- Job: the left half of the hard core in a plush dog's nodding head. It carries the skin and keeps loose filling away from the mechanism. Sound made inside must get out.
- Datum: the neck pivot, on the head's mid-plane.
- It clamps, with the right half, on a 3 mm lever lying on the mid-plane. The lever has 2.5 mm holes at 11 mm behind and 15.5 up, and at 19 behind and 21.5 up. Screws of 2.2 x 9.5 mm go through them into the right half, which also has a 1.8 mm dowel, 2.5 long, at 29.5 ahead and 12 up.
- Inside, clear a fixed tower 25 mm wide over its bosses, with its front 17 mm ahead of the pivot and its top 44 up. A sounder, 16 mm across, reaches 17 mm ahead at 35 up. Its bellows, 25 mm across on the same axis, runs from 9 ahead of the pivot to 12 behind, so its top is 47.5 up. The head nods 10°, nose up.
- Outside, the skin's inner face lies about 34 mm to the side, 27 behind and 68 up. The muzzle reaches 57 ahead.
- Load: 50 N down on the nose, 63 mm ahead, shared with the right half.
- 150,000 a year.

A thin ABS shell, split on the mid-plane, is light on the neck and closes round the tower from both sides. The wall is 1.1 mm, and 2 mm at the dome's front. The dome is 30 mm in half width, which leaves room for soft filling under the skin.

At the bottom a brim runs out to the skin all round, 2.3 mm thick at the seam and 1.6 at the sides. It gives the cloth a glued edge and closes off the filling. Three 4 mm sound holes straddle the seam at the front. Bare, they would let loose fibre from the filling work in to the mechanism, so a 10 x 22 mm patch of thin gauze is glued over them before the head is filled. Gating on the seam at the crown hides the mark under the skin.

One slotted boss for both screws reaches in to the lever's face, with a 15 x 5 mm well for the heads and 2.5 mm clearance holes. A socket near the front takes a dowel, so the seam stays in line far from the screws.

The nose load is hard on the screws. It acts 78 mm ahead of their middle: 50 x 78 = 3,900 N mm over their 10 mm spacing is 390 N each. With its share of the 50 N itself the front one takes 410 N, half of it on this side. On a seat 1.5 mm thick that would be 205/(1.5 x 2.2) = 62 MPa, above ABS's yield of about 45, and the holes could stretch. The seats are therefore 2.5 mm thick: 205/(2.5 x 2.2) = 37 MPa. The screws still go 4 mm into the right half.

A boss for each screw would be too weak too. The front one would be a tube, 7.9 mm across with a 5.5 mm bore at its root, standing 23 mm in from the dome's side: 205 x 23 = 4,700 N mm on its section modulus of 37 mm³ is 127 MPa. One boss, 17 x 7 mm, therefore holds both screws from the lever's face to the dome, and twists as a whole. This half's 3,900/2 = 1,950 N mm, on a wall 1.2 mm thick round 92 mm², is then 1,950/(2 x 92 x 1.2) = 9 MPa in shear. The single well keeps that wall even: between two round wells the boss would be 5 mm thick, and slow to cool.

The nose load sets the brim's thickness as well. It stands out 22 mm ahead of the dome, and this half's 25 N on its front edge gives 25 x 22 = 550 N mm. At the dome's front it is 24 mm wide. A brim 0.5 mm thinner, 1.55 on average, would bear 550/(24 x 1.55²/6) = 57 MPa, again above yield. At 2.05 on average it bears 550/(24 x 2.05²/6) = 33 MPa. The brim ends at the dome, so the dome's wall must take the same bending: at 1.1 mm that would be 550/(24 x 1.1²/6) = 114 MPa. The front wall is therefore 2 mm thick up to 20 mm above the brim: 550/(24 x 2²/6) = 34 MPa. It thickens inward, as the tower stands well behind it.

The right half carries as much. Its designer is asked for the same: one 17 x 7 mm boss for both screws, a brim 2.3 mm thick at the seam and a 2 mm front wall. The nose load must still be tested on the two halves together.

The part in FreeCAD (millimetres):

```python
"""Left head core. The neck pivot is at (0, -40, 91); the nose points to -y, +x is the dog's left and +z is up."""

import math
import FreeCAD as App
import Part
from FreeCAD import Vector

X, Y, Z = Vector(1, 0, 0), Vector(0, 1, 0), Vector(0, 0, 1)
SIDE_VIEW = App.Placement(Vector(0, 0, 0), App.Rotation(Vector(1, 1, 1), 120))  # x along the dog's y, y up, z to its left

PLUSH = 2
VELOUR = 1
HEAD_ROWS = [(78, 21, -67, -25, 2.3), (85, 29, -76, -18, 2.4), (93, 34.5, -80, -13, 2.5), (103, 36.5, -82, -11, 2.5), (114, 36, -82, -10, 2.5),
             (124, 35, -82, -12, 2.4), (133, 32.5, -81, -17, 2.2), (141, 27, -77, -23, 2.1), (148, 19, -71, -31, 2), (152, 10.5, -62.5, -40.5, 2),
             (153.3, 4.5, -56, -46.5, 2), (153.6, 1.2, -52.4, -50, 2)]
NECKLINE = App.Placement(Vector(0, -45, 88.5), App.Rotation(X, 8))  # the head's lower hem rises toward the nape
BRIM = NECKLINE * App.Placement(Vector(0, 0, 10), App.Rotation())
BROW_Z, BROW_FALL, TOPKNOT = 129.5, 0.08, 7.5
MUZZLE, MUZZLE_Z, MUZZLE_WIDTH, MUZZLE_HEIGHT = 17.5, 100.5, 55, 36
EYE_D, EYE_AT, EYE_SPLAY = 11, (18.5, -80, 115), 22
NOSE_AT = (0, -97.5, 106.5)
NOSE_LIFT = 25
SEATS = [*(App.Placement(Vector(side * EYE_AT[0], *EYE_AT[1:]), App.Rotation(Z, side * EYE_SPLAY) * App.Rotation(X, 90)) for side in (1, -1)),
         App.Placement(Vector(*NOSE_AT), App.Rotation(X, 90 - NOSE_LIFT))]
EAR_ROWS = [(-55, 28, -5, 21.5, 2.3), (-40, 28, -5, 21, 2.3), (-22, 25, -5.5, 19, 2.3), (-4, 21, -6.5, 16.5, 2.3)]
EAR_TOP = 20
EAR_ROOT, EAR_SPLAY, EAR_SWING, EAR_TWIST = (37.2, -50, 112), 8.5, 6, 6
EARS = {side: App.Placement(Vector(side * EAR_ROOT[0], *EAR_ROOT[1:]),
                            App.Rotation(X, -EAR_SWING) * App.Rotation(Y, -side * EAR_SPLAY) * App.Rotation(Z, -side * (90 + EAR_TWIST)))
        for side in (1, -1)}
SCREW_SEAT = 2.5  # under the heads; the nose load would stretch the holes in a thinner one
RIB_DRAFT = 0.6
LEAD_IN = 0.3
RUN = 0.2
SCREW_CLEAR = 2.5
WELL_D = 5
DOWEL_D, DOWEL, DOWEL_BOSS = 1.8, 2.5, 3.8
LEVER_THICK = 3
HEAD_SCREWS = [(-29, 106.5), (-21, 112.5)]
HEAD_DOWEL = (-69.5, 103)
BELLOWS_Z = 126
CORE_ROWS = [(88, 30, -72, -15, 2.2), (103, 30, -72, -15, 2.2), (118, 30, -72, -15, 2.2)]
CORE_CROWN = 26
CORE_WALL = 1.1
FRONT_WALL, FRONT_SIDE, FRONT_TOP = 2, -62, 118  # the dome's front takes the brim's bending, up to 20 above the brim
BRIM_THICK = 2.3


def even(rows, count):
    """Rows at even steps, on curves that pass through the given ones and never overshoot them."""
    steps = [math.hypot(b[0] - a[0], max(abs(v - u) for u, v in zip(a[1:4], b[1:4]))) for a, b in zip(rows, rows[1:])]
    rates = [[(v - u) / h for u, v in zip(a, b)] for a, b, h in zip(rows, rows[1:], steps)]
    slopes = [rates[0], *([2 * p * q / (p + q) if p * q > 0 else 0 for p, q in zip(a, b)] for a, b in zip(rates, rates[1:])), rates[-1]]
    out = []
    for i in range(count):
        s, k = i * sum(steps) / (count - 1), 0
        while k < len(steps) - 1 and s > steps[k]:
            s, k = s - steps[k], k + 1
        t, h = s / steps[k], steps[k]
        out.append([(1 + 2 * t) * (1 - t) ** 2 * a + t * (1 - t) ** 2 * h * p + t * t * (3 - 2 * t) * b + t * t * (t - 1) * h * q
                    for a, b, p, q in zip(rows[k], rows[k + 1], slopes[k], slopes[k + 1])])
    return out


def dome(row, rise):
    """Rows that close a section with a dome, upward or (rise below zero) downward."""
    z, half, front, rear, full = row
    mid = (front + rear) / 2
    rows = [(z + rise * math.sin(a), half * math.cos(a), mid + (front - mid) * math.cos(a), mid + (rear - mid) * math.cos(a), 2 + (full - 2) * math.cos(a))
            for a in map(math.radians, (18, 36, 52, 66, 77, 85))]
    return rows if rise > 0 else rows[::-1]


def normals(grid):
    last = len(grid) - 1
    return [[(ring[(k + 1) % len(ring)] - ring[k - 1]).cross(grid[min(i + 1, last)][k] - grid[max(i - 1, 0)][k]).normalize()
             for k in range(len(ring))] for i, ring in enumerate(grid)]


def closed_spline(points):
    curve = Part.BSplineCurve()
    curve.interpolate(Points=points, PeriodicFlag=True, Parameters=[float(k) for k in range(len(points) + 1)])
    return Part.Wire(curve.toShape())


def pad(rows, depth=0, relief=None, around=48, count=24):
    """A smooth solid lofted through rows. relief(point, normal, bearing) sculpts it; depth gives the solid that lies so far under its surface."""
    bearings = [2 * math.pi * (k / around + 1 / 8) for k in range(around)]
    grid = []
    for z, half, front, rear, full in even(rows, count):
        reach = [(abs(math.cos(t)) ** full + abs(math.sin(t)) ** full) ** (-1 / full) for t in bearings]
        grid.append([Vector(half * r * math.cos(t), (front + rear) / 2 + (rear - front) / 2 * r * math.sin(t), z) for r, t in zip(reach, bearings)])
    if relief:
        grid = [[relief(p, n, t) for p, n, t in zip(ring, ways, bearings)] for ring, ways in zip(grid, normals(grid))]
    grid = [[p - n * depth for p, n in zip(ring, ways)] for ring, ways in zip(grid, normals(grid))]
    for end in (0, -1):
        level = sum(p.z for p in grid[end]) / around
        grid[end] = [Vector(p.x, p.y, level) for p in grid[end]]
    return Part.makeLoft([closed_spline(ring) for ring in grid], True, False, False, 8)


def swell(p, centre, size, blunt=1.7):
    """1 at the centre, fading to 0 on the ellipsoid of that size."""
    d = math.hypot(*((a - b) / c for a, b, c in zip(p, centre, size)))
    return math.cos(math.pi / 2 * min(d, 1) ** blunt) ** 2


def fade(value, start, end):
    t = min(max((value - start) / (end - start), 0), 1)
    return t * t * (3 - 2 * t)


def locks(p, n, bearing, number):
    """Wavy locks of long pile, between -1 and 1; they die out toward a crown or a tip."""
    return math.cos(number * (bearing + math.pi / 2) + 1.6 * math.sin(p.z / 6) * math.cos(3 * bearing)) * fade(abs(n.z), 0.92, 0.3)


def head_relief(p, n, bearing):
    front, rear = HEAD_ROWS[5][2:4]
    blend = 5.5 + 12 * fade(p.y, front + 10, rear)  # a step at the brow, which runs out toward the nape
    topknot = fade(p.z - BROW_Z - BROW_FALL * (front - p.y), -blend, blend)
    muzzle = swell(p, (0, front, MUZZLE_Z), (MUZZLE_WIDTH / 2, 60, MUZZLE_HEIGHT / 2), 2.1)
    p = p + n * (topknot * (TOPKNOT + 0.45 * locks(p, n, bearing, 16))) - Vector(0, MUZZLE * muzzle, 0)
    for seat in SEATS:  # eyes and nose draw the fur flat under them
        way = seat.Rotation.multVec(Z)
        height = (p - seat.Base).dot(way)
        if height > -EYE_D:
            p = p - way * (height * fade((p - way * height - seat.Base).Length, EYE_D + 1, EYE_D / 2 - 1))
    ear, (z, half, *_) = EARS[1 if p.x > 0 else -1], EAR_ROWS[-1]  # and the topknot hangs over the ears' roots
    q = ear.inverse().multVec(p)
    return p - ear.Rotation.multVec(Y) * (max(q.y + VELOUR, 0) * fade(math.hypot(q.x / half, max(q.z - z, 0) / EAR_TOP), 1.3, 0.95))


def head_pad(depth=0, relief=head_relief):
    return pad(HEAD_ROWS, depth, relief, around=72, count=40)


def peg(at, d, start, end, draft=RIB_DRAFT):
    """A round post down along z: d across at its end, and thicker by the draft toward its start. It runs on 1 past its end, to be trimmed there."""
    slope = math.tan(math.radians(draft))
    return Part.makeCone(d / 2 + (start - end) * slope, d / 2 - slope, start - end + 1, Vector(*at, start), Vector(0, 0, -1))


def bore(at, d, start, end):
    return Part.makeCylinder(d / 2, abs(end - start), Vector(*at, min(start, end)))


def funnel(at, d, mouth, way, depth=0.5):
    """The lead-in of a hole that goes that way along z from its mouth."""
    return Part.makeCone(d / 2 + depth, d / 2, depth, Vector(*at, mouth), Vector(0, 0, way))


def socket(at, d, length):
    return bore(at, d, 0, length + RUN).fuse(funnel(at, d, 0, 1, LEAD_IN))


def core_pad(depth=0, relief=None):
    return pad(CORE_ROWS + dome(CORE_ROWS[-1], CORE_CROWN), depth, relief, around=32, count=20)


def front_relief(p, n, bearing):
    """Draws the room in from the dome's front, which leaves a thicker wall there; it runs out to the plain wall above and at the sides."""
    return p - n * ((FRONT_WALL - CORE_WALL) * fade(p.y, FRONT_SIDE + 10, FRONT_SIDE) * fade(p.z, FRONT_TOP + 8, FRONT_TOP))


def across(solid):
    """From the side view to the dog's own axes."""
    return solid.transformed(SIDE_VIEW.toMatrix())


def slot_wire(r, level):
    a, b = (Vector(*at, level) for at in HEAD_SCREWS)
    along = (b - a).normalize() * r
    aside = Vector(-along.y, along.x, 0)
    return Part.Wire([Part.Arc(b - aside, b + along, b + aside).toShape(),
                      Part.LineSegment(b + aside, a + aside).toShape(),
                      Part.Arc(a + aside, a - along, a - aside).toShape(),
                      Part.LineSegment(a - aside, b - aside).toShape()])


def screw_slot(d, start):
    """A slot round both screws, from start out through the dome's side: d wide at start, and wider by the draft from there."""
    wide = d / 2 + (40 - start) * math.tan(math.radians(RIB_DRAFT))
    return across(Part.makeLoft([slot_wire(d / 2, start), slot_wire(wide, 40)], True, True))


def sound_holes():
    """A patch of gauze is glued over them from outside, before the head is filled."""
    holes = []
    for step in (2, 9, 16):
        hole = Part.makeCylinder(2, 14)
        hole.Placement = App.Placement(Vector(0, CORE_ROWS[-1][2] - 7, BELLOWS_Z - step), App.Rotation(Vector(0, 1, 1), 180))
        holes.append(hole)
    return holes


def above(plane):
    """All the space on the upper side of a plane."""
    box = Part.makeBox(400, 400, 200, Vector(-200, -200, 0))
    box.Placement = plane
    return box


def brim_face(level, way):
    return BRIM * App.Placement(Vector(0, 0, level), App.Rotation(Y, -way * RIB_DRAFT))


def head_brim():
    """It reaches the skin all round: the skin is glued to it, and it shuts the filling off from the mechanism."""
    return head_pad(PLUSH, head_relief).cut(above(brim_face(BRIM_THICK, -1))).common(above(brim_face(-1, 0)))


def head_core_half(boss_d):
    room = core_pad(CORE_WALL, front_relief)
    room = room.cut(screw_slot(boss_d, LEVER_THICK / 2)).cut(across(peg(HEAD_DOWEL, DOWEL_BOSS, 40, 0)))
    half = core_pad().fuse(head_brim()).cut(room)
    half = half.common(above(SIDE_VIEW)).common(above(brim_face(0, 1)))
    for hole in sound_holes():
        half = half.cut(hole)
    return half


half = head_core_half(WELL_D + 2.4)
half = half.cut(screw_slot(WELL_D, LEVER_THICK / 2 + SCREW_SEAT))
half = half.cut(across(socket(HEAD_DOWEL, DOWEL_D + RUN, DOWEL)))
for at in HEAD_SCREWS:
    half = half.cut(across(bore(at, SCREW_CLEAR, 0, 5)))

result = half
Part.show(result)
```
